Above a wafer spindle's upper bearing, this part keeps mist out with nitrogen and holds down the bearing's outer ring, 32 mm across. Zero is the housing's top, 56 across and flush with the ring, with three M3 threads on a circle of 45 and, midway between two of them at radius 21, a 5 wide nitrogen port; the shaft is 19 thick, the turning chuck hub 28 from 11 to 21 and 56 above that, with screw heads down to 18.8 outside radius 18.2, and the bowl's boss, with a 63 bore and its top at 8.5, is lowered over the fitted part and must seal on it. Expect 4,000 rpm, water with dilute ammonia or peroxide at up to 60 °C, about 1.7 L/min of nitrogen by estimate, and 40 parts a year.

Nitrogen flowing outward keeps the mist away without a rubbing seal. The 20 mm bore leaves 0.5 round the shaft, an area of 31 mm², so 1.7 L/min leaves at about 0.9 m/s. A collar of 30 inside and 35 outside then stands 9 high round the hub, with a gap of 1, so drops would have to climb over it.

Underneath, a slot 4 wide and 2 deep leads the gas from the port to a 28 recess at the shaft. Outside this recess, 2 of face remain to hold the bearing's ring.

The top lies at 10, above the boss, and its 1.5 chamfer starts level with the boss's edge, so no water stands there. An O-ring of 2.5 cord in a 59 groove seals the 63 bore with 0.5 of squeeze. The three M3 screws pass through the wet top, so each needs a bonded sealing washer, 6.4 across, under its head.

I turn it from PVDF, which stands the chemicals and sheds no metal; slot and holes are milled.

The part in build123d (millimetres):

```python
"""Labyrinth cap. Clamps the upper bearing; its collar stands up round the chuck's hub."""

from math import cos, radians, sin
from build123d import *

BOSS_BORE = 63
CAP_T = 10
CAP_PCD = 45
CAP_GROOVE = 59
CAP_RING_Z = (3, 6.3)
CAP_BORE = 20
CAP_PLENUM = 28
CAP_COLLAR = (30, 35, 9)
PURGE_R = 21
PURGE_ANGLE = 60
PURGE_SLOT = (4, 2)
PURGE_RUN = 10
METRIC = {2: (0.4, 2.4, 3.8, 1.5, 4, 1.6), 3: (0.5, 3.4, 5.5, 2.5, 5.5, 2.4), 4: (0.7, 4.5, 7, 3, 7, 3.2), 5: (0.8, 5.5, 8.5, 4, 8, 4.7),
          6: (1, 6.6, 10, 5, 10, 5.2), 8: (1.25, 9, 13, 6, 13, 6.8)}
STANDING = (Align.CENTER, Align.CENTER, Align.MIN)
CUT = Mode.SUBTRACT


def polar(r, angle):
    return r * cos(radians(angle)), r * sin(radians(angle))


def circle_of(d, count, start=0):
    return [polar(d / 2, start + 360 * k / count) for k in range(count)]


def disc(d, z0, z1, at=((0, 0),), mode=Mode.ADD):
    with Locations(*[(x, y, z0) for x, y in at]):
        Cylinder(d / 2, z1 - z0, align=STANDING, mode=mode)


def bore(d, z0, z1, at=((0, 0),)):
    disc(d, z0, z1, at, CUT)


def pad(w, h, r, z0, z1, at=((0, 0),), mode=Mode.ADD, plane=Plane.XY):
    """A prism with round corners; an obround if r is half of its narrow side."""
    with BuildSketch(plane.offset(z0)) as outline:
        with Locations(*at):
            if 2 * r < min(w, h):
                RectangleRounded(w, h, r)
            else:
                SlotOverall(max(w, h), min(w, h), rotation=0 if w > h else 90)
    extrude(outline.sketch, z1 - z0, mode=mode)


def turned(*corners, mode=Mode.ADD):
    """A profile of (radius, z), revolved about z."""
    with BuildSketch(Plane.XZ) as profile:
        Polygon(*corners, align=None)
    revolve(profile.sketch, Axis.Z, mode=mode)


def groove(inside, outside, z0, z1):
    turned((inside / 2, z0), (outside / 2, z0), (outside / 2, z1), (inside / 2, z1), mode=CUT)


CAP_SCREWS = circle_of(CAP_PCD, 3)

(inside, outside, high), (wide, deep) = CAP_COLLAR, PURGE_SLOT
with BuildPart() as cap:
    disc(BOSS_BORE - 0.4, 0, CAP_T)
    chamfer(cap.edges().group_by(Axis.Z)[-1], 1.5)
    disc(outside, CAP_T, CAP_T + high)
    bore(inside, CAP_T, CAP_T + high)
    bore(CAP_BORE, 0, CAP_T)
    bore(CAP_PLENUM, 0, deep)
    groove(CAP_GROOVE, BOSS_BORE, *CAP_RING_Z)
    pad(PURGE_RUN + wide, wide, wide / 2, 0, deep, [(PURGE_R - PURGE_RUN / 2, 0)], CUT, Plane(Rot(0, 0, PURGE_ANGLE)))  # leads the purge to the shaft
    bore(METRIC[3][1], 0, CAP_T, CAP_SCREWS)

result = cap.part
```
